The middle section of a three-part telescopic shaft passes a robot tool's rotation, 5 Nm at peak, while the shaft lengthens and shortens up to four times a second. It slides 342 mm in an outer tube of 19.75 mm bore, guided by a 10 mm long plastic bush of 19.3 mm bore at the mouth. Heights count from this section's lower end with the shaft shut, when that end is level with the mouth. The bush fills 2 to 12 mm, and two opposite keys, 3 mm wide, 15 to 43 mm; a plug above limits the length to 403 mm. The lower end must hold two ball-spline nuts, 15 mm by 25 mm, spaced 27 mm, and let an 8 mm shaft with a 14.05 mm guide disc slide above them. A 6.3 × 1.5 mm guide strip and two 17 × 1.5 mm O-rings ride near the top. It runs dry; 60 a year.

Low mass and a hard sliding skin decide for drawn 6061 tube, hard anodised. It is 19.05 mm outside with 2.41 mm walls, so the 14.23 mm bore passes the guide disc. At 402 mm long it stops 1 mm short of the plug.

The lower 52 mm is bored to 15 mm for both nuts, which are bonded in. Two milled keyways, 3.05 mm wide and 1.2 mm deep, run from 15 to 385 mm. Their closed ends meet the keys at both ends of the 342 mm travel, so they also stop the slide.

The thinnest wall is 0.83 mm, where a keyway passes over the nuts' seat. Shear there is about 5,000 / (2 × 196 × 0.83) = 15 MPa.

Grooves for the O-rings and the strip sit above the keyways. Fully drawn out, strip and mouth bush are still 40 mm apart, which keeps the tube in line.

The part in CadQuery (millimetres):

```python
"""Telescope tube. The keyways' closed ends stop it in the outer tube."""

import cadquery as cq

YOKE_L = 24
TELESCOPE_D = 19.05
TELESCOPE_WALL = 2.41
TELESCOPE_SHUT = 474
OUTER_STROKE = 342
SPLINE_NUT = (15, 25)
NUT_PITCH = 27
BUMPER = (14, 8.4, 10)
PLUG_COLLAR = 3
PLUG_GRIP = 10
KEY_W = 3
KEY_L = 28
KEY_AT = 17
KEYWAY = (3.05, 1.2)
COLLAR_LIP = (20, 2)
MOUTH_BUSH = (19.3, 10)
STRIP, STRIP_AT = (6.3, 1.5, 16.6), 1.5  # the tube's upper bearing: width, thickness, groove
DRAG_GROOVE, DRAG_AT = (17.2, 2), (10.5, 14)  # two O-rings hold the tube with 30 N, so that the spline does the sliding until it reaches a bumper
MOUTH_L = MOUTH_BUSH[1] + COLLAR_LIP[1]
OUTER_L = TELESCOPE_SHUT - 2 * YOKE_L - PLUG_COLLAR - BUMPER[2] - MOUTH_L
TELESCOPE_L, NUTS_L = OUTER_L + MOUTH_L - PLUG_GRIP - 1, NUT_PITCH + SPLINE_NUT[1]


def key_slots(z0, z1, width, floor):
    """Two opposite slots between those centres, from that far off the axis outward."""
    slot = (
        cq.Workplane("XZ", origin=(0, -floor, 0))
        .center(0, (z0 + z1) / 2)
        .slot2D(z1 - z0 + width, width, 90)
        .extrude(5)
    )
    return slot.union(slot.rotate((0, 0, 0), (0, 0, 1), 180))


KEY_ENDS = (KEY_AT - (KEY_L - KEY_W) / 2, KEY_AT + (KEY_L - KEY_W) / 2)  # the centres of a key's round ends, above the outer tube's lower end
KEYWAY_ENDS = (KEY_ENDS[0] + MOUTH_L, KEY_ENDS[1] + MOUTH_L + OUTER_STROKE)


def tube_grooves():
    """(diameter, from, to): for the two O-rings and the guide strip."""
    d, width = DRAG_GROOVE
    return [*[(d, TELESCOPE_L - at - width / 2, TELESCOPE_L - at + width / 2) for at in DRAG_AT[::-1]], (STRIP[2], TELESCOPE_L - STRIP_AT - STRIP[0] - 0.1, TELESCOPE_L - STRIP_AT)]


def telescope_section():
    """Its lower end, with the nuts' seat, lies at z = 0."""
    bore, seat, edge = TELESCOPE_D - 2 * TELESCOPE_WALL, SPLINE_NUT[0], 0.4
    grooves = [corner for d, z0, z1 in tube_grooves() for corner in ((TELESCOPE_D, z0), (d, z0), (d, z1), (TELESCOPE_D, z1))]
    corners = [(seat, edge), (seat + 2 * edge, 0), (TELESCOPE_D, 0), *grooves, (TELESCOPE_D, TELESCOPE_L), (bore, TELESCOPE_L), (bore, NUTS_L), (seat, NUTS_L)]
    return [(d / 2, z) for d, z in corners]


result = (
    cq.Workplane("XZ")
    .polyline(telescope_section())
    .close()
    .revolve(360, (0, 0, 0), (0, 1, 0))
    .cut(key_slots(*KEYWAY_ENDS, KEYWAY[0], TELESCOPE_D / 2 - KEYWAY[1]))
)
```
